Enclose two small cameras and tilt with them, 115° down and 40° up, in a drone's gimbal. Datum: pitch axis at the head's middle; x sideways, y aft, z up, mm.

The yoke's inner faces are at x ±25, and its rear bar is at y 25.5. On the +x side sits the pitch motor, 22 across, its turning face at x 15 with three M2 threads on an 11 mm circle. On the other side a bearing, 8 × 16 × 5, carries the head, its outer end at x −24.5; leads enter through it.

A lens plate, 27.5 × 33.5 with 7.5 corner radii, closes the front at y −18.5; four slots beside its lenses let air in. Behind it come a 22 × 28 circuit board and a 25 mm square fan, which ends at y 12.7. Four 2.2 mm screws on a 20 mm square enter from behind and clamp this stack. The electronics make 3 W, which the fan must blow out aft. Outdoors, 200 a year.

The seats for motor and bearing must share one axis, so both belong to one shell. I print it in PA12 powder with the pitch axis upright, which keeps both seats round, and then mill the bearing's seat to size.

The shell is 1.5 mm thick, thinning to about 1 mm where its sides slope into the back, and at most 42 mm wide and 45.5 mm high. Round bosses, 25.5 mm across, grow from its sides and end at x ±24.5, half a millimetre from the yoke. One holds the motor in a 22.8 mm bore; the other holds the bearing.

Inside the back, four posts meet the fan's frame at y 12.7. The screws pull lens plate, board and fan against them, so the front needs no fastening of its own. Five slots, 2 × 15 mm, let the fan's air out between the posts.

The front is the tight spot, for at 115° down its lower edge swings past the yoke's bar. A front 38.5 mm high would clear the bar by only about 0.2 mm. Powder printing holds only about ±0.3 mm, so some heads would rub. I therefore make the front 37.5 mm high, which leaves a gap of 0.6 to 0.7 mm; first prints must still be checked.

CAD program (FreeCAD, mm):

```python
"""Camera housing. About the crossing of the roll and pitch axes; it looks toward -y."""

import math
import FreeCAD as App
import Part
from FreeCAD import Vector

M2_FREE = 2.4
BOSS_BLEND = 3
DRUM_D = 25.5
DRUM_BORE = 22.8
DRUM_FLOOR = 1.5
DRUM_GAP = 0.5
GIMBAL_MOTOR = 10
GIMBAL_CIRCLE = 11
GIMBAL_WAY, M2_SINK_D = 5, 4.3
YOKE_IN = 25
HEAD_ROWS = [(-18.5, 33.5, 37.5, 10), (-10, 39, 43.5, 12), (0, 42, 45.5, 13), (9, 40, 42.5, 13), (15, 33, 34.5, 12), (18, 24, 26, 10)]  # y, width, height, radius; the front's height clears the yoke's bar at 115 degrees down
HEAD_WALL = 1.5
FACE = (27.5, 33.5, 7.5)
POST_D = 4.6
CAMERA_BOARD_Y = 3.5
CAMERA_BOARD = (22, 28, 1.2)
FAN_THICK = 6
FAN_PITCH = 20
FAN_GAP = 2
OUTLET, OUTLET_PITCH, OUTLETS = (2, 15), 3.4, 5
PITCH_BEARING, SEAT_PLAY = (8, 16, 5), 0.04  # 688, both rings set in retaining compound


def polar(radius, angle):
    return radius * math.cos(math.radians(angle)), radius * math.sin(math.radians(angle))


GIMBAL_HOLES = [polar(GIMBAL_CIRCLE / 2, angle) for angle in (30, 150, 270)]


def four(size, y=0):
    return [(a * size[0] / 2, y + b * size[1] / 2) for a in (1, -1) for b in (1, -1)]


PITCH_SEAT = YOKE_IN - GIMBAL_MOTOR


def motor_holes(place, low, high, diameter):
    """Three holes on the gimbal motors' circle, between two heights along the motor."""
    return [Part.makeCylinder(diameter / 2, high - low, Vector(x, y, low)).transformed(place.toMatrix()) for x, y in GIMBAL_HOLES]


def drum(place, diameter, low, high):
    return Part.makeCylinder(diameter / 2, high - low, Vector(0, 0, low)).transformed(place.toMatrix())


def line(start, end):
    return Part.LineSegment(start, end).toShape()


def arc(start, middle, end):
    return Part.Arc(start, middle, end).toShape()


def rounded_rectangle(y, wide, high, radius):
    """A wire across the y axis, centred on it."""
    x, z = wide / 2, high / 2
    a, b = x - radius, z - radius
    c, d = a + radius * math.sqrt(0.5), b + radius * math.sqrt(0.5)
    return Part.Wire([
        line(Vector(-a, y, -z), Vector(a, y, -z)),
        arc(Vector(a, y, -z), Vector(c, y, -d), Vector(x, y, -b)),
        line(Vector(x, y, -b), Vector(x, y, b)),
        arc(Vector(x, y, b), Vector(c, y, d), Vector(a, y, z)),
        line(Vector(a, y, z), Vector(-a, y, z)),
        arc(Vector(-a, y, z), Vector(-c, y, d), Vector(-x, y, b)),
        line(Vector(-x, y, b), Vector(-x, y, -b)),
        arc(Vector(-x, y, -b), Vector(-c, y, -d), Vector(-a, y, -z)),
    ])


def upright_slot(x, y, wide, high):
    """A wire across the y axis, with round ends at top and bottom."""
    r, z = wide / 2, (high - wide) / 2
    return Part.Wire([
        line(Vector(x + r, y, -z), Vector(x + r, y, z)),
        arc(Vector(x + r, y, z), Vector(x, y, z + r), Vector(x - r, y, z)),
        line(Vector(x - r, y, z), Vector(x - r, y, -z)),
        arc(Vector(x - r, y, -z), Vector(x, y, -z - r), Vector(x + r, y, -z)),
    ])


def head_body(wall):
    rows = [(y, wide - 2 * wall, high - 2 * wall, radius - wall) for y, wide, high, radius in HEAD_ROWS]
    rows[0], rows[-1] = (rows[0][0] + wall, *rows[0][1:]), (rows[-1][0] - wall, *rows[-1][1:])
    return Part.makeLoft([rounded_rectangle(*row) for row in rows], True, False, False, 8)


FACE_Y, HEAD_BACK = HEAD_ROWS[0][0], HEAD_ROWS[-1][0]
BOSS_END = YOKE_IN - DRUM_GAP
BEARING_SEAT = BOSS_END - PITCH_BEARING[2]
POSTS = four((FAN_PITCH, FAN_PITCH))  # four screws hold face, board and fan in the housing
FAN_Y = CAMERA_BOARD_Y + CAMERA_BOARD[2] + FAN_GAP
POST_SEAT = FAN_Y + FAN_THICK


def head_blend(side):
    """The flare by which a boss grows out of the head's side."""
    rim, flank = DRUM_D / 2, HEAD_ROWS[2][1] / 2
    foot = Vector(rim + BOSS_BLEND, 0, flank - BOSS_BLEND)
    tip = Vector(rim, 0, BOSS_END - 1)
    back = Part.makePolygon([foot, Vector(rim - 1, 0, flank - BOSS_BLEND), Vector(rim - 1, 0, BOSS_END - 1), tip])
    flare = arc(tip, Vector(rim + BOSS_BLEND / 3, 0, flank - 0.6), foot)
    blend = Part.Face(Part.Wire(back.Edges + [flare])).revolve(Vector(0, 0, 0), Vector(0, 0, 1), 360)
    return blend.transformed(side.toMatrix()).cut(head_body(HEAD_WALL / 2))


motor_side = App.Placement(Vector(0, 0, 0), App.Rotation(Vector(0, 1, 0), 90))
bearing_side = App.Placement(Vector(0, 0, 0), App.Rotation(Vector(0, 1, 0), -90))
posts = [App.Placement(Vector(x, 0, z), App.Rotation(Vector(1, 0, 0), -90)) for x, z in POSTS]

housing = head_body(0).cut(head_body(HEAD_WALL))
post_limit = head_body(HEAD_WALL / 2)
for post in posts:
    housing = housing.fuse(drum(post, POST_D + 2, POST_SEAT, HEAD_BACK).common(post_limit))
housing = housing.fuse(drum(motor_side, DRUM_D, PITCH_SEAT - DRUM_FLOOR, BOSS_END))
housing = housing.fuse(drum(bearing_side, DRUM_D, BEARING_SEAT - 2 * DRUM_FLOOR, BOSS_END))
for side in (motor_side, bearing_side):
    housing = housing.fuse(head_blend(side))

housing = housing.cut(drum(motor_side, DRUM_BORE, PITCH_SEAT, BOSS_END))
housing = housing.cut(drum(motor_side, GIMBAL_WAY, 0, PITCH_SEAT))
for hole in motor_holes(motor_side, 0, PITCH_SEAT, M2_FREE):
    housing = housing.cut(hole)
housing = housing.cut(drum(bearing_side, PITCH_BEARING[1] + SEAT_PLAY, BEARING_SEAT, BOSS_END))
housing = housing.cut(drum(bearing_side, PITCH_BEARING[1] - 2, 0, BEARING_SEAT))
for post in posts:
    housing = housing.cut(drum(post, M2_FREE, POST_SEAT, HEAD_BACK))
    housing = housing.cut(drum(post, M2_SINK_D + 0.3, POST_SEAT + DRUM_FLOOR, HEAD_BACK + 1))
for i in range(OUTLETS):
    x = (i - (OUTLETS - 1) / 2) * OUTLET_PITCH
    outlet = Part.Face(upright_slot(x, POST_SEAT, *OUTLET))
    housing = housing.cut(outlet.extrude(Vector(0, HEAD_BACK, 0)))
opening = Part.Face(rounded_rectangle(FACE_Y, FACE[0] + 0.4, FACE[1] + 0.4, FACE[2] + 0.2))
housing = housing.cut(opening.extrude(Vector(0, 2 * HEAD_WALL, 0)))

result = housing
Part.show(result)
```
